- Links a ball nut to the carriage of a linear slide.
- Datum: the screw's axis, x 0 at the carriage's middle, z up.
- Nut: body 28 across and 47 long, pointing toward -x; flange seat at x 20. Six 5.5 mm holes on a circle of 38, at 0, 45, 135, 180, 225 and 315 degrees.
- Carriage: flat underside at z 21 in a tunnel 52 wide. Holes for M5 at x ±12, y ±20; two 5 mm pins at x 0, y ±20, standing down 4.5.
- The base's floor is at z -25.
- Thrust along x: up to 3.6 kN, both ways.
- Stacked parts scatter by up to 0.2 in height, and also sideways. The screw must not be bent by this.
- Quantity: 600 a year.

Thrust has to pass firmly while the nut finds the screw's own line, so each direction gets its own joint.

- **Height:** the bore is 28.4 mm for the 28 mm nut, so the nut can shift 0.2 mm on the flange face until its six M5 screws are tightened.
- **Sideways:** the carriage's pins enter slots 5.03 mm wide and 6.5 long, lying across the slide. They carry thrust and leave the side free until the four M5 screws on top are tightened.

At 3.6 kN each pin brings up to 1.8 kN onto a narrow line of slot wall. Friction under the four tightened screws takes part of it; whether the slots keep their shape in an overrun has to be tested.

The block is milled from flat bar. Flange face, bore and top face are cut in one set-up, because the flange face must be square to the other two. It is 40 mm long and 50 wide, 1 mm clear of the tunnel on each side. The bottom lies 21 mm below the axis, 4 mm above the floor, with its corners bevelled.

CAD program (CadQuery, mm):

```python
"""Nut holder."""

import math
import cadquery as cq

LEAD_IN = 0.5  # chamfer at the bore's mouth
PIN_LEAD_IN = 0.3
CORE = {3: 2.5, 4: 3.3, 5: 4.2, 6: 5.0, 8: 6.8}
REAM_STOCK, REAM_ROOM = 0.2, 0.5  # the drill before a reamer is so much smaller, and goes so much deeper
SLIP = 0.03
PIN_D = 5
PIN_SET = 6
PIN_SLOT_L = 6.5  # a dowel's slot lies across the slide: it takes thrust and leaves the side free
AXIS_Z = 34  # the screw, above the underside of the whole slide; TUNNEL_Z counts from there too
PIN_SLIPPED = (PIN_D + SLIP, PIN_SET + 1)  # diameter, depth
TUNNEL_Z = 55
HOLDER_SCREW = (12, 20)
NUT_D = 28
FLANGE_PCD = 38
FLANGE_ANGLES = (-45, 0, 45, 135, 180, 225)
HOLDER_L, HOLDER_HALF, HOLDER_DROP, HOLDER_BEVEL = 40, 25, 21, 5
NUT_PLAY = 0.4  # the nut floats on the holder's face until the screw has set its height
HOLDER_BORE = NUT_D + NUT_PLAY
# thread, its depth, depth of the core hole, diameter of the lead-in
FLANGE_TAP, HOLDER_TAP = (5, 12, 14, 5.6), (5, 10, 12, 5.6)


def rows(xs, y):
    """Places on a level face, in a near and a far row."""
    return [(x, y) for x in xs] + [(x, -y) for x in reversed(xs)]


def mirrored(half):
    return half + [(-y, z) for y, z in reversed(half)]


def on_circle(pcd, angles):
    return [(pcd / 2 * math.cos(math.radians(a)), pcd / 2 * math.sin(math.radians(a))) for a in angles]


FLANGE_HOLES = on_circle(FLANGE_PCD, FLANGE_ANGLES)
HOLDER_SCREWS = rows([-HOLDER_SCREW[0], HOLDER_SCREW[0]], HOLDER_SCREW[1])
HOLDER_PINS = rows([0], HOLDER_SCREW[1])
HOLDER_TOP = TUNNEL_Z - AXIS_Z
HOLDER_EDGE = mirrored([(HOLDER_HALF - HOLDER_BEVEL, -HOLDER_DROP), (HOLDER_HALF, HOLDER_BEVEL - HOLDER_DROP), (HOLDER_HALF, HOLDER_TOP)])


def turned(profile):
    """A solid of revolution about z from points (radius, z)."""
    return cq.Workplane("XZ").polyline(profile).close().revolve(360, (0, 0, 0), (0, 1, 0))


def mouth(d, lead_in):
    return [(0, 0), (d / 2 + lead_in, 0), (d / 2, -lead_in)]


def drill_point(d, depth):
    return [(d / 2, -depth), (0, -depth - d / 2 / math.tan(math.radians(59)))]


def tapped(d, depth, drilled, mouth_d):
    """The profile of a tapped hole, from its face at z = 0 downward."""
    core = CORE[d]
    return mouth(d, (mouth_d - d) / 2) + [(d / 2, -depth), (core / 2, -depth)] + drill_point(core, drilled)


def reamed(d, depth):
    """The profile of a reamed hole, from its face at z = 0 downward."""
    core = round(d - REAM_STOCK, 1)
    return mouth(d, PIN_LEAD_IN) + [(d / 2, -depth), (core / 2, -depth)] + drill_point(core, depth + REAM_ROOM)


def holes(face, places, profile):
    """Cutters for a pattern of holes in a face."""
    cutter = turned(profile).val()
    return face.pushPoints(places).eachpoint(lambda loc: cutter.moved(loc), useLocalCoordinates=True)


back = cq.Workplane("YZ", origin=(HOLDER_L / 2, 0, 0))
top = cq.Workplane("XY", origin=(0, 0, HOLDER_TOP))

holder = (
    cq.Workplane("YZ")
    .polyline(HOLDER_EDGE)
    .close()
    .extrude(HOLDER_L / 2, both=True)
    .edges("|X and (not >Z)")
    .fillet(2)
    .edges("|X and >Z")
    .fillet(0.5)
)
bore = mouth(HOLDER_BORE, LEAD_IN) + [(HOLDER_BORE / 2, -HOLDER_L), (0, -HOLDER_L)]
pin_slots = top.pushPoints(HOLDER_PINS).slot2D(PIN_SLOT_L, PIN_SLIPPED[0], 90).extrude(-PIN_SLIPPED[1])
holder = (
    holder.cut(holes(back, [(0, 0)], bore))
    .cut(holes(back, FLANGE_HOLES, tapped(*FLANGE_TAP)))
    .cut(holes(top, HOLDER_SCREWS, tapped(*HOLDER_TAP)))
    .cut(holes(top, HOLDER_PINS, reamed(*PIN_SLIPPED)))
    .cut(pin_slots)
)

result = holder
```
